When a cabinet door's handle turns 90 degrees, this cam swings behind a lip on the corner post and holds the door shut. It should also draw in a door that stands a few millimetres proud. It sits on a tapered zinc square, 9.7 mm across at the cam, against a gear hub 24.4 mm behind the door's outer face, and is clamped by an M4 screw with a 14.2 mm washer.

With the door shut, the back of the lip is 24.3 mm behind that same face. Its free edge is 32.5 mm from the spindle's axis, and the lip runs 14 mm further out. When unlocked, nothing of the cam may reach the lip's edge. A pull on the handle can load the cam with 150 N, and the hand turns it with up to 5.8 N·m. It rubs on painted steel. Yearly need: 3,000.

Bending by the 150 N pull settles the section. Contact can lie up to 40 mm from the axis, 33 mm beyond the washer's edge. On a tongue 18 mm wide and 3.04 thick that gives 150 x 33 / 27.7 = 179 MPa, half the yield of structural steel S355. Beside the square hole only 8 mm of width is left, so that section relies on the clamped washer and has to be tested.

The tongue is 50 mm long. Its first 40 mm are flat and pass 0.1 mm behind the lip, so a shut door has almost no rattle. The last 10 mm bend away at 20 degrees. This ramp opens the mouth by 3.6 mm, catches the post's lip when the door stands proud, and draws the door in as the cam turns.

The hole is a 9.9 mm square, which passes the tapered shaft with 0.2 mm of play. Turned away, the tongue's half width of 9 mm stays far from the lip. A short tail, 28 mm long, stands at 220 degrees to the tongue.

The blank is laser cut, bent once, tumbled to take off sharp edges, and zinc plated.

CAD program (CadQuery, mm):

```python
"""Door cam. Its tongue has a ramp that draws the door shut.

The origin is on the spindle's axis, in the face that lies on the gear hub,
24.4 mm behind the door's outer face. x runs along the tongue, z into the cabinet.
"""

from math import cos, radians, sin, tan
import cadquery as cq

PLATE_T = 3.04
DRIVE = 10
CAM_W = 18
RAMP = 20

ramp = radians(RAMP)
rise = 10 * tan(ramp)
# The bend has an inside radius of PLATE_T, on the upper skin
setback = 2 * PLATE_T * tan(ramp / 2)
bend_end = (40 + setback * cos(ramp), setback * sin(ramp))
skin = (-PLATE_T * sin(ramp), PLATE_T * cos(ramp))

tongue = (
    cq.Workplane("XZ")
    .moveTo(0, 0)
    .lineTo(40 - setback, 0)
    .tangentArcPoint(bend_end, relative=False)
    .lineTo(50, rise)
    .lineTo(50 + skin[0], rise + skin[1])
    .lineTo(bend_end[0] + skin[0], bend_end[1] + skin[1])
    .tangentArcPoint((40 - setback, PLATE_T), relative=False)
    .lineTo(0, PLATE_T)
    .close()
    .extrude(CAM_W / 2, both=True)
)

tail = (
    cq.Workplane("XY")
    .box(28, CAM_W, PLATE_T, centered=(False, True, False))
    .edges("|Z")
    .edges(">X")
    .fillet(3)
    .rotate((0, 0, 0), (0, 0, 1), 220)
)

hub = cq.Workplane("XY").circle(CAM_W / 2).extrude(PLATE_T)
drive = cq.Workplane("XY").rect(DRIVE - 0.1, DRIVE - 0.1).extrude(PLATE_T)

result = tongue.union(tail).union(hub).cut(drive)
```
